One turn of this shaft must move a large gear ring by one tooth, and with the motor off the ring must not drive it back. The ring has 85 right-handed teeth of module 5, 25 degrees pressure angle, 4.5 degrees helix and profile shift -0.5, with tip and root radii of 215 and 204.4 mm; the axes cross at right angles, 237.6 mm apart. From the middle outward, each side has a needle bearing without inner ring, 68 mm bore, at 95 to 120 mm, and a thrust bearing, 45 mm bore, whose washer bears at 122 mm. The shaft is slid in through a 78.5 mm bore. At one end a 42 mm seal runs at 178 mm, and a 25 mm motor shaft with an 8 mm key enters; the other end drives a counter by a 10 mm hexagon. Worst thrust is 229 kN either way, input torque 320 N m, in grease.

A straight thread would put 229 kN on one or two teeth. An hourglass, its crest and root on arcs about the ring's axis, wraps nine. One start gives a mean lead angle of 4.6 degrees, below the friction angle of greased steel at rest, about 7, so it holds.

The body is 76 mm, the most that passes the bore with a little room, and the waist keeps a 42.7 mm core. The flanks follow the path that the teeth sweep, plus 0.25 mm of backlash, and stand back 0.1 mm at the ends so that teeth enter gently.

31CrMoV9 bar is turned, the thread chased and polished soft, then all is nitrided, which moves it little. Journals, shoulders and seal land are ground afterwards, with reliefs at the shoulders for the wheel. A shoulder bears the thrust with about 117 MPa.

The keyed socket leaves 4.7 mm of wall under the seal land, at the keyway's corners. A turned groove at the keyway's end gives the broach's chips room.

The part in CadQuery (millimetres):

```python
"""Worm. An hourglass worm that wraps nine teeth, with the motor's socket in its right end and a hexagon socket for an encoder in its left"""

from math import acos, atan2, cos, degrees, hypot, pi, radians, sin, sqrt, tan
import cadquery as cq

CENTRES = 237.6
MODULE, TEETH, HELIX, PRESSURE, SHIFT = 5, 85, 4.5, 25, -0.5  # the shift leaves room for a thick waist
BACKLASH, END_RELIEF = 0.25, 0.1  # the thread's ends stand back, so that the teeth enter gently
PITCH_R = MODULE * TEETH / 2 / cos(radians(HELIX))
BASE_R = PITCH_R / hypot(1, tan(radians(PRESSURE)) / cos(radians(HELIX)))
TIP_R, ROOT_R = 215, PITCH_R + (SHIFT - 1.25) * MODULE
TWIST = degrees(tan(radians(HELIX)) / PITCH_R)  # of the teeth, for each mm of height
CREST_ARC, ROOT_ARC, ROOT_FILLET = ROOT_R + 1.25, TIP_R + 1.25, 2  # the thread's crest and root are arcs about the wheel's axis
WORM_D, THREAD_TURNS = 76, 11  # the last turn at each end runs out
NEEDLE_BORE = 68
THRUST_BORE = 45
WORM_ENDS = (-161, 183)
BODY_X = 85
SHOULDER_X = 122
STUB_X = 144
JOURNAL_D, STUB_D, RELIEF = NEEDLE_BORE - 0.02, THRUST_BORE - 0.02, (2.5, 0.3)
SHAFT_SEAL = (42, 55, 7)
SOCKET_D, SOCKET_DEPTH, KEY_W, KEY_TOP, KEY_L = 25, 50, 8, 15.8, 42  # motor shaft 25 with key 8 x 7 (ISO 773)
ENCODER_HEX, ENCODER_DEPTH, CENTRE_D = 10, (10, 14), 13  # across flats; depth of hexagon and of hole; its centre


def polar(r, angle):
    return r * cos(radians(angle)), r * sin(radians(angle))


def corners(wire, *places):
    return [min(wire.Vertices(), key=lambda v: hypot(v.X - x, v.Y - y)) for x, y in places]


def tooth_half(r):
    """Half the angle that an involute tooth takes at radius r."""
    involute = lambda r: tan(acos(BASE_R / r)) - acos(BASE_R / r)
    return degrees((pi / 2 + 2 * SHIFT * tan(radians(PRESSURE))) / TEETH + involute(PITCH_R) - involute(r))


def thread_flank(turn, r, side):
    """(x, radius) of the thread's flank, turn degrees along it from the waist and r from the wheel's axis: as far as a tooth sweeps while the worm turns."""
    angle = turn / TEETH + side * tooth_half(r)
    out, x = polar(r, angle)

    def overlap(swing):
        y, z = polar(CENTRES - out, swing)
        tooth = (turn - swing) / TEETH + TWIST * z
        return tooth_half(hypot(x, CENTRES - y)) - side * (degrees(atan2(x, CENTRES - y)) - tooth)

    play = BACKLASH / 2 + END_RELIEF * (turn / 180 / THREAD_TURNS) ** 4
    out, x = polar(r, angle + side * (max(map(overlap, range(-20, 21))) + degrees(play / r)))
    return x, CENTRES - out


def thread_groove(turn):
    """The groove's section, in the plane through the worm's axis."""
    left, right = ([thread_flank(turn, r, side) for r in (CREST_ARC - 0.5, (CREST_ARC + ROOT_ARC) / 2, ROOT_ARC)] for side in (-1, 1))
    groove = (
        cq.Workplane("XY")
        .moveTo(*left[0])
        .threePointArc(left[1], left[2])
        .lineTo(*right[2])
        .threePointArc(right[1], right[0])
        .close()
        .val()
    )
    groove = groove.fillet2D(ROOT_FILLET, corners(groove, left[-1], right[-1]))
    return groove.moved(cq.Location((0, 0, 0), (1, 0, 0), turn))


WAIST_X = sqrt(CREST_ARC**2 - (CENTRES - WORM_D / 2) ** 2)  # where the hourglass meets the worm's full diameter


def worm_end(length):
    """(x, radius) from the hourglass outward: needle journal, thrust shoulder and stub, seal land."""
    journal, stub, land, (wide, deep) = JOURNAL_D / 2, STUB_D / 2, SHAFT_SEAL[0] / 2, RELIEF
    return [(WAIST_X, WORM_D / 2), (BODY_X, WORM_D / 2), (BODY_X + 7, journal), (SHOULDER_X - 1, journal), (SHOULDER_X, journal - 0.4), (SHOULDER_X, stub - deep),
            (SHOULDER_X + wide, stub - deep), (SHOULDER_X + wide, stub), (STUB_X, stub), (STUB_X + 4, land), (length - 2, land), (length, land - 0.8), (length, 0)]


left, right = WORM_ENDS
worm = (
    cq.Workplane("XY")
    .polyline(worm_end(right) + [(-x, r) for x, r in worm_end(-left)[::-1]])
    .threePointArc((0, CENTRES - CREST_ARC), (WAIST_X, WORM_D / 2))
    .close()
    .revolve(360, (0, 0, 0), (1, 0, 0))
)
for start in range(-180 * THREAD_TURNS, 180 * THREAD_TURNS, 360):
    worm = worm.cut(cq.Solid.makeLoft([thread_groove(start + turn) for turn in range(0, 361, 12)]))

socket_end = cq.Workplane("YZ", origin=(right, 0, 0))
worm = worm.copyWorkplane(socket_end).cskHole(SOCKET_D, SOCKET_D + 2, 60, SOCKET_DEPTH)
worm = worm.cut(socket_end.rect(KEY_TOP, KEY_W, centered=(False, True)).extrude(-KEY_L))
# chip room for the keyway
worm = worm.cut(cq.Workplane("YZ", origin=(right - KEY_L, 0, 0)).circle(KEY_TOP + 0.5).extrude(-4))

encoder_end = cq.Workplane(cq.Plane(origin=(left, 0, 0), xDir=(0, 1, 0), normal=(-1, 0, 0)))
worm = worm.copyWorkplane(encoder_end).cskHole(ENCODER_HEX, CENTRE_D, 60, ENCODER_DEPTH[1])
worm = worm.cut(encoder_end.polygon(6, ENCODER_HEX / cos(radians(30))).extrude(-ENCODER_DEPTH[0]))

result = worm
```
